- Decorative cover for the wheel face of a pool cleaner sold online; it is the first thing seen in the pictures.
- Datum: the wheel's flat outer face, on its axis.
- The face is 160 mm across, in a 2.5 mm wall, with five 3.5 mm holes on a 42 mm radius.
- A tyre lip stands up from an 80 mm radius outward.
- In the middle a fixed clip keeps the wheel on. Its flat neck is 20.4 mm wide. Its cap is 37 mm across, with its underside about 4.2 above the face and its top at 6.5. The cap stands still while the wheel turns, and must not be what hits a wall.
- No more than 9 mm above the face, because of the carton.
- Full sun, chlorinated water, knocks against pool walls.
- 40,000 a year, fitted by hand without tools.

Sun and looks point to ASA, moulded in colour. The cover is a five-spoke star, hollow behind, with a 1.8 mm face and sides 1.56 mm thick. Its sides slope by 30°, so it leaves a plain two-part mould easily and has no upright edge to catch.

It stands 7 mm high round the middle and falls to about 3 mm at the spoke tips, which end at a 77 mm radius, inside the tyre's lip. The tips are cut back by 0.5 mm, so that they don't end in a feather edge.

The middle is a dish. Its floor, 3.8 mm above the wheel, lies under the clip's cap with a little clearance, so the cap holds the trim on without rubbing. The dish's rim stands 0.5 mm higher than the cap and meets a wall first. A 22 mm hole clears the clip's neck.

A peg under each spoke presses into the wheel with 0.08 mm of interference. The pegs stop rattle and turning. Solid pegs would be 4.3 mm thick where they meet the 1.8 mm face, and sink marks would show on the outside. So each peg has a 2.2 mm core hole from its end up to the back of the face, which leaves a wall of just over 1 mm there, less than 60% of the face's thickness.

CAD program (build123d, mm):

```python
"""Wheel trim. The five-spoke cover of the wheel's face, hollow behind, with a peg under each spoke."""

import math
from build123d import *

WALL = 2.5
PLAY = 0.3  # gap between the clip's cap and the dish's wall, on the radius
GRIP = 0.08  # interference of a press fit between plastics
SPOKES = 5
TRIM_R, TRIM_H, TRIM_TIP_H, TRIM_SLOPE, TRIM_WALL = 77.5, 7, 3, 30, 1.8
TRIM_LAND = 0.5  # comes off the feather edge at the spokes' tips
SPOKE = [(27.5, -18.3), (62, -12.3), (75.2, -19.5), (76.8, 11.7)]  # crotch, kink, flared corner, plain corner
DISH_R, CAP_R, CAP_SEAT = 22, 18.5, 3.8
PEG_D, PEG_R = 3.5, 42
PEG_CORE_D = 2.2  # at the face; a solid peg would leave a sink mark
INNER_RING_D = 21.2


def polar(r, degrees, about=(0, 0)):
    return about[0] + r * math.cos(math.radians(degrees)), about[1] + r * math.sin(math.radians(degrees))


def via(point):
    """In an outline: the middle of an arc between its neighbours."""
    return ("via", *point)


def outline(points, plane=Plane.XY):
    """A face through corners (u, v), rounded corners (u, v, radius), arcs via() and lists of spline points."""
    edges, rounds, last, middle = [], [], None, None
    at = lambda p: Vector(p[0], p[1])
    for p in [*points, points[0][0] if isinstance(points[0], list) else points[0][:2]]:
        if p[0] == "via":
            middle = at(p[1:])
            continue
        here = at(p[0] if isinstance(p, list) else p)
        if last is not None and (here - last).length > 1e-6:
            edges.append(Edge.make_line(last, here) if middle is None else Edge.make_three_point_arc(last, middle, here))
        if isinstance(p, list):
            edges.append(Edge.make_spline([at(q) for q in p]))
            here = at(p[-1])
        elif len(p) == 3:
            rounds.append((here, p[2]))
        last, middle = here, None
    face = Face(Wire(edges))
    for corner, radius in rounds:
        face = face.fillet_2d(radius, [face.vertices().sort_by_distance(corner)[0]])
    return plane * (face if face.normal_at().Z > 0 else -face)


def level(w):
    return Plane.XY.offset(w)


def half_section(points):
    """An outline in (r, z), to be revolved about z."""
    return outline(points, Plane.XZ)


def turned(points):
    return Solid.revolve(half_section(points), 360, Axis.Z)


def round_z(shape, count, start=0):
    return [Rot(0, 0, start + 360 * k / count) * shape for k in range(count)]


def inset(corners, by):
    """An anticlockwise polygon with every side moved inward."""
    corners, out = [Vector(*p) for p in corners], []
    for k, corner in enumerate(corners):
        before, after = (corner - corners[k - 1]).normalized(), (corners[(k + 1) % len(corners)] - corner).normalized()
        p = corner + Vector(-before.Y - after.Y, before.X + after.X) * (by / (1 + before.dot(after)))
        out.append((p.X, p.Y))
    return out


def star(by, z):
    """The trim's outline at height z, inset from its foot."""
    corners = inset([polar(math.hypot(*p), math.degrees(math.atan2(p[1], p[0])) + 360 * k / SPOKES)
                     for k in range(SPOKES) for p in SPOKE], by)
    points = []
    for k in range(SPOKES):
        crotch, kink, flared, plain = corners[4 * k:4 * k + 4]
        points += [(*crotch, 9 + by), (*kink, 2 + by), (*flared, 1.6), via(polar(TRIM_R - by, 360 * k / SPOKES - 3)), (*plain, 1.6)]
    return outline(points, level(z))


def trim_body(wall):
    slope = math.tan(math.radians(TRIM_SLOPE))
    body = Solid.make_loft([star(wall + slope * z, z).outer_wire() for z in (-0.5 * bool(wall), TRIM_H + 0.5)], ruled=True)
    top, tip = TRIM_H - wall, TRIM_TIP_H - wall
    dish = [(0, CAP_SEAT - wall), (CAP_R + PLAY + wall, CAP_SEAT - wall), (CAP_R + 0.5 + wall, top - 1.2), (DISH_R + wall, top)]
    return (body & turned([(0, -1), *dish, via((52, top - 1.4)), (TRIM_R - TRIM_LAND - 0.1, tip + 0.1),
                           (TRIM_R - TRIM_LAND + 0.03, -1)])).solid()


with BuildPart() as trim:
    add(trim_body(0))
    add(trim_body(TRIM_WALL), mode=Mode.SUBTRACT)
    peg = turned([(0, -WALL - 0.5), (PEG_D / 2 - 0.3, -WALL - 0.5), ((PEG_D + GRIP) / 2, -WALL), ((PEG_D + GRIP) / 2, 0),
                  (PEG_D / 2 + 0.3, 0), (PEG_D / 2 + 0.4, TRIM_H - 1.8), (0, TRIM_H - 1.8)])
    add(round_z(Pos(PEG_R, 0) * peg, SPOKES))
    core_to = TRIM_H - TRIM_WALL - 0.8  # the back of the face, which is lower at the pegs than round the middle
    core = turned([(0, -WALL - 1), (PEG_CORE_D / 2 + 0.07, -WALL - 1), (PEG_CORE_D / 2, core_to), (0, core_to)])
    add(round_z(Pos(PEG_R, 0) * core, SPOKES), mode=Mode.SUBTRACT)
    Cylinder(INNER_RING_D / 2 + 0.4, 2 * TRIM_H, mode=Mode.SUBTRACT)

result = trim.part
```
